Cables reach a moving column through an energy chain, whose lower run needs a smooth support beside the machine's frame.

Datum: the top face and centreline of a frame tube 40 mm wide; x points outward, y is measured along the tube from its middle, rear positive.

- Chain: 40 wide, centred on x 47. Its fixed end takes two M3 screws at x 37 and 57, y 63.
- A cable tie mount takes one M3 screw at x 37, y 38.
- The lower run lies flat as far as y 284.5 when the column is fully to the rear.
- A 40 x 40 post stands on the tube from y 170 to 210.
- A side panel's inner face is at x 76.
- A lifting socket lies 4 mm below the datum face, outside the tube, at y 210 to 250. Its M16 thread points outward, with its axis 16.5 mm below that face, and takes a carrying bar or an eye bolt.
- The floor pan's upright flange stands at x 72.5 to 74, below the socket's thread. Its top edge is 26.5 mm below the datum face.
- Load: chain and cables, under 1 kg.
- One per machine, 60 a year.

The chain needs a flat track that starts on the frame tube and passes a post. One flat laser-cut sheet of S235, 3 mm thick, does this and can be welded straight to the tube.

The front part is 81 x 140 mm and overlaps the tube by 30 mm, which is where it is welded. Behind it the sheet narrows to a tail 44 mm wide. The tail passes the post with a gap of 7 mm and ends 10 mm beyond the chain's flat run.

The tail also lies over the lifting socket, and the floor pan's flange leaves 10 mm below the thread's axis. A carrying bar up to 18 mm thick passes between them, but in a socket 25 mm long an M16 eye bolt can't be screwed home: its collar, 35 mm across, needs 17.5 mm above the thread's axis, and the tail leaves 16.5 mm. Its eye, 63 mm across, can't turn past the flange either.

So the need for an eye bolt is missed, and the socket's designer is asked for a length of 55 mm instead of 25. The socket then ends at x 75, outside tail and flange and 1 mm short of the side panel, and with that panel off an eye bolt can be screwed home. Its underside is 29 mm below the datum face, so the floor pan's designer is asked for a notch in the flange there, 44 mm wide and 5 mm deep. The machine's other three sockets stand behind such a flange too, and need the same length and notch. The tray suits the longer socket as it is, and lies 4 mm above it. Until sockets and flanges are changed, the machine must be lifted on bars, never on eye bolts.

The tail overhangs by 134.5 mm. With 10 N at its tip it bends by 10 x 134.5³ / (3 x 210,000 x 99) = 0.4 mm, which the chain doesn't notice.

Three M3 threads hold the chain's end and the tie mount. In 3 mm they have six turns, so no nuts are needed under the tray. They are cut after welding, and the tray is coated with the frame.

The part in FreeCAD (millimetres):

```python
"""Chain tray. The chain's lower run lies on it; the tail passes the rear post.

x is measured from the machine's middle: the frame tube's centreline lies at x 215. z 0 is the tube's top face.
"""

import FreeCAD as App
import Part
from FreeCAD import Vector

TRAVEL = (-235, 165)
CHAIN_X = 262
CHAIN_W = 40
CHAIN_FIXED = 75
CHAIN_BEND = 202
CHAIN_LUG = 24
TRAY_T, TRAY_Y, TRAY_X = 3, (20, 160), (205, 286)
CHAIN_TIE = 37


def about(middle, size):
    """The two ends of a size that is centred on middle."""
    return middle - size / 2, middle + size / 2


TIE_HOLE = 10
CHAIN_FOOT_SCREWS = [(x, CHAIN_FIXED - CHAIN_LUG / 2) for x in about(CHAIN_X, 20)]
FRAME_TIE_SCREWS = [(CHAIN_X - TIE_HOLE, CHAIN_FIXED - CHAIN_TIE)]
SCREW_D = 3

tail, beside = CHAIN_BEND + TRAVEL[1] / 2 + 10, CHAIN_X - CHAIN_W / 2
corners = [
    (TRAY_X[0], TRAY_Y[0]),
    (TRAY_X[1], TRAY_Y[0]),
    (TRAY_X[1], tail),
    (beside, tail),
    (beside, TRAY_Y[1]),
    (TRAY_X[0], TRAY_Y[1]),
]
outline = Part.makePolygon([Vector(x, y, 0) for x, y in corners + corners[:1]])
tray = Part.Face(outline).extrude(Vector(0, 0, TRAY_T))

# Round the upright edges
upright = [e for e in tray.Edges if abs(e.CenterOfMass.z - TRAY_T / 2) < 0.01]
tray = tray.makeFillet(3, upright)

# Threads for the chain foot and its cable tie, right through the tray
holes = [
    Part.makeCylinder(SCREW_D / 2, TRAY_T + 2, Vector(x, y, -1))
    for x, y in CHAIN_FOOT_SCREWS + FRAME_TIE_SCREWS
]
tray = tray.cut(holes)

result = tray
Part.show(result)
```
